Rear wall of a tape library; it must come off in service.

- Datum: middle plane (x), machine base (z), the panel's outer face (y = 0).
- Case: sides x = ±219.5, floor z = 3, lid 353. Screws enter at y = -10: sides at z = 111, 216, 321; floor at x = -150 and 135.
- Four drive units slide out through x = -80.5 to 100.5, pitch 85, up to z = 346. Their plates bear on the panel, with M3 thumb screws at x = -89.5 and 109.5, z = 72 + 85k.
- Three modules lie against the right side: two from x = 179.2, z = 22 to 95.5 and 127 to 200.5; one from x = 182.2, z = 230.5 to 307. Thumb screws at x = 195.2, z = 105, 210, 315.
- Release rods, 3 mm: x = ±113.2, z = 13.5 + 85k.
- Two partitions of 1 mm sheet stand beside the drive units, at x = -81.5 to -80.5 and 100.5 to 101.5. Each puts three tongues, 4 mm high, through the panel at z = 93, 178, 263.
- An M4 earthing point is needed.
- Hands reach through the openings.
- 2,000 a year.

I make the panel from 1 mm galvanised sheet, punched and bent, with screws instead of rivets because service removes it.

The drive units leave no height for bars between them, so they share one opening, 181 mm wide and open at the bottom. Only a strip about 7 mm high joins the two halves above it; a 14 mm flange along the top stiffens that strip. It is the panel's weak place while it is handled.

The modules lie against the case wall, so their mouths run out to the panel's right edge. The flange there shrinks to three tabs, 20 mm high, between and above the mouths, each with one screw. The left flange is continuous.

All threads are drawn collars. M3 gets 2.1 mm of length, four turns, where plain sheet would give two. The earthing point is an M4 collar at the lower left, clear of every unit. Sharp edges could cut the hands that reach through, so the straight edges of the outline and openings, and the rims of the rod holes, are broken by 0.25 mm on both sides. The short arcs at the ends of the bends stay sharp; they lie against the case, at least 3.5 mm outside the openings. The collars' rims and the corners across the sheet's thickness stay sharp too, and some of these corners lie in the openings, so the drawing must ask for both to be deburred.

The part in FreeCAD (millimetres):

```python
"""Rear panel. Its outer face lies on y = 0."""

import math
import FreeCAD as App
import Part
from FreeCAD import Vector

T = 1
RIVET_HOLE = 3.3
EDGE_BREAK = 0.25  # hands reach through the openings
COLLAR = {3: 1.1, 4: 1.2}  # height of a tapped collar, by thread
SIDE, FLOOR, TOP = 220.5, 3, 353  # outside of the walls, top of the floor, underside of the lid
INSIDE, MID_Z = SIDE - T, (FLOOR + TOP) / 2
REAR_Y = 778
REAR_SCREWS, FLOOR_SCREWS = [(REAR_Y - 10, z) for z in (111, 216, 321)], [(x, REAR_Y - 10) for x in (-150, 135)]
EARTH_SCREW = (-190, 30)
TIER, TIERS = 85, range(4)
SHELF_Z = 9
LATCH_X = 113.5
BAYS = [(s, SHELF_Z + TIER * k) for s in (1, -1) for k in TIERS]
ROD_HOLES = [(s * (LATCH_X - 0.3), z + 4.5) for s, z in BAYS]  # a rod of 3 from the rear frees a magazine without power
SLED_Z = 6
BAY_X = (-80.5, 100.5)
REAR_TONGUES = [MID_Z + TIER * k for k in (-1, 0, 1)]
SLED_SCREWS = [(BAY_X[0] - 9, 66), (BAY_X[1] + 9, 66)]
MODULE_H = 73.5
MODULE_X = 179.2
MODULE_Z = (22, 127, 232)
SUPPLY_FIT, CONTROLLER_FIT = (0, 0, MODULE_H), (3, -1.5, MODULE_H + 1.5)  # back, bottom and top: the controller is narrower and taller, so neither enters the other's bay
MODULE_SCREW = (16, 83)


def about(middle, size):
    return middle - size / 2, middle + size / 2


def at(plane, a, b, h):
    """Point a, b of a plane, at the height h along the plane's normal."""
    return {"XY": Vector(a, b, h), "XZ": Vector(a, -h, b), "YZ": Vector(h, a, b)}[plane]


def cylinders(plane, points, radius, start, end):
    """Cylinders that stand on a plane, from the height start to the height end."""
    way = at(plane, 0, 0, end - start)
    return [Part.makeCylinder(radius, abs(end - start), at(plane, a, b, start), way) for a, b in points]


def window(xs, zs):
    """Cutter for a rectangular opening in the rear sheet."""
    return Part.makeBox(xs[1] - xs[0], T, zs[1] - zs[0], Vector(xs[0], -T, zs[0]))


def collars(body, plane, points, thread, sheet):
    """Tapped collars, drawn through the sheet from its face sheet[0] and out of its face sheet[1], both measured along the plane's normal."""
    end = sheet[1] + math.copysign(COLLAR[thread], sheet[1] - sheet[0])
    rims = cylinders(plane, points, (thread + T) / 2, sheet[1], end)
    bores = cylinders(plane, points, thread / 2, sheet[0], end)
    return body.fuse(rims).cut(bores)


def fold(plane, path, span):
    """Sheet along a middle line of two legs, its corner bent at an inner radius of T."""
    start, corner, end = [at(plane, a, b, span[0]) for a, b in path]
    u, v = (corner - start).normalize(), (end - corner).normalize()
    centre = corner + (v - u) * (1.5 * T)

    def bend(radius):
        return centre - v * radius, centre + (u - v) * (radius / math.sqrt(2)), centre + u * radius

    inner, outer = bend(T), bend(2 * T)
    start_in, start_out = start + v * (T / 2), start - v * (T / 2)
    end_in, end_out = end - u * (T / 2), end + u * (T / 2)
    outline = [
        Part.LineSegment(start_in, inner[0]),
        Part.Arc(*inner),
        Part.LineSegment(inner[2], end_in),
        Part.LineSegment(end_in, end_out),
        Part.LineSegment(end_out, outer[2]),
        Part.Arc(*outer[::-1]),
        Part.LineSegment(outer[0], start_out),
        Part.LineSegment(start_out, start_in),
    ]
    profile = Part.Face(Part.Wire([c.toShape() for c in outline]))
    return profile.extrude(at(plane, 0, 0, span[1] - span[0]))


def broken(body):
    """The sheet with its cut edges broken on both sides: the straight ones of its outline and openings, and the rims of the rod holes."""
    rims, sides, burrs = {}, [], []
    for face in body.Faces:
        if not isinstance(face.Surface, Part.Plane):
            continue
        edges = face.Edges
        if face.Area < 0.6 * T * sum(e.Length for e in edges):  # a cut face, as narrow as the sheet is thick
            rims.update({e.hashCode(): face for e in edges})
        else:
            sides.append(face)
    for side in sides:
        for e in side.Edges:
            if isinstance(e.Curve, (Part.Line, Part.LineSegment)) and e.hashCode() in rims:
                out, off = side.normalAt(0, 0), rims[e.hashCode()].normalAt(0, 0)
                start, end = [p.Point for p in e.Vertexes]
                corners = [start, start - out * EDGE_BREAK, start - off * EDGE_BREAK, start]
                burrs.append(Part.Face(Part.makePolygon(corners)).extrude(end - start))
    rods = [e for e in body.Edges if isinstance(e.Curve, Part.Circle) and math.isclose(2 * e.Curve.Radius, RIVET_HOLE)]
    return body.makeChamfer(EDGE_BREAK, rods).cut(burrs).removeSplitter()


x, edge = INSIDE - T / 2, INSIDE - 2 * T
panel = fold("YZ", [(-T / 2, FLOOR + 2 * T), (-T / 2, TOP - T / 2), (-14, TOP - T / 2)], (-edge, edge))
for span in ((-edge, BAY_X[0] - 22), (BAY_X[1] + 22, MODULE_X - 10)):
    panel = panel.fuse(fold("YZ", [(-T / 2, 20), (-T / 2, FLOOR + T / 2), (-17, FLOOR + T / 2)], span))
panel = panel.fuse(fold("XY", [(-x, -17), (-x, -T / 2), (-200, -T / 2)], (FLOOR + 4, TOP - 4)))
for _, z in REAR_SCREWS:
    panel = panel.fuse(fold("XY", [(x, -17), (x, -T / 2), (200, -T / 2)], about(z, 20)))
panel = panel.removeSplitter()

panel = panel.cut(window(BAY_X, (0, SLED_Z + 4 * TIER)))
for z, (back, low, high) in zip(MODULE_Z, (SUPPLY_FIT, SUPPLY_FIT, CONTROLLER_FIT)):
    panel = panel.cut(window((MODULE_X + back - 0.5, SIDE), (z + low - 0.5, z + high + 0.5)))
for z in REAR_TONGUES:
    panel = panel.cut(window((BAY_X[0] - T - 0.1, BAY_X[1] + T + 0.1), about(z, 6.4)))
panel = panel.cut(cylinders("XZ", ROD_HOLES, RIVET_HOLE / 2, 0, T))

for s in (-1, 1):
    panel = collars(panel, "YZ", [(y - REAR_Y, z) for y, z in REAR_SCREWS], 3, (s * INSIDE, s * (INSIDE - T)))
panel = collars(panel, "XY", [(x, y - REAR_Y) for x, y in FLOOR_SCREWS], 3, (FLOOR, FLOOR + T))
panel = collars(panel, "XZ", [EARTH_SCREW], 4, (0, T))
panel = collars(panel, "XZ", [(x, SLED_Z + z + TIER * k) for x, z in SLED_SCREWS for k in TIERS], 3, (0, T))
panel = collars(panel, "XZ", [(MODULE_X + MODULE_SCREW[0], z + MODULE_SCREW[1]) for z in MODULE_Z], 3, (0, T))

result = broken(panel.removeSplitter())
Part.show(result)
```
